- A rubber band covers the gap between a robot joint's housing and its turning flange. This part lies under the band so that the rubber does not rub.
- Datum: the joint's seam plane, z = 0.
- Turning flange: an aluminium step 112.6 mm across from z = 1.4 to 2.4, below it a rim 116 mm across.
- Housing: a nose 112.6 mm across from z = 6.5 to 7.5, above it a barrel 116 mm across.
- Band: 113 mm bore before stretching, 1.5 mm thick, from z = 2.7 to 7.5.
- Motion: up to 30 rpm, both ways, no lubrication.
- It is fitted last, with both sides already joined, and must come off for service.
- 9,000 a year.

The ring rubs dry on an aluminium step at 3.14 rad/s x 56.3 mm = 0.18 m/s under light pressure. PTFE does that without grease and with little drag.

Its bore is 112.6 mm, the same as nose and step, so it bridges the open gap and bears on both. It runs from z = 1.5 to 7.5, which leaves 0.1 mm to the turning rim. At 0.8 mm thick it is 114.2 mm outside, so the 113 mm band is stretched and presses it closed.

Both neighbours are wider than its bore and already joined, so a closed ring could never get there. One 1.5 mm slit lets it open over the barrel. I turn it from tube and slit it afterwards: a plain ring needs no mould.

The slit's width is for a warm joint. PTFE grows about 0.0001 per kelvin more than aluminium, which is 0.035 mm on the bore's 354 mm circumference, so 1.5 mm is enough for 40 K. A slit of 0.4 mm would be used up after 11 K: at 30 K the ends would butt and the ring would stand about 0.1 mm off nose and step all round.

The model, in CadQuery:

```python
"""Large slide ring."""

import cadquery as cq

NOSE_STEP = 1.7
SLIDE_RING_T = 0.8
SLIDE_SLIT = 1.5  # PTFE outgrows the aluminium by 1.4 in 40 K
COLLAR_RIM, SLIDE_PLAY = 1.4, 0.1  # the slide ring runs on a step of the collar

r, seam = 58, 7.5
nose_r = r - NOSE_STEP
low = COLLAR_RIM + SLIDE_PLAY

ring = (
    cq.Workplane("XY", origin=(0, 0, low))
    .circle(nose_r + SLIDE_RING_T)
    .circle(nose_r)
    .extrude(seam - low)
)
slit = cq.Workplane("XY").box(r, SLIDE_SLIT, seam, centered=(False, True, False))

result = ring.cut(slit)
```
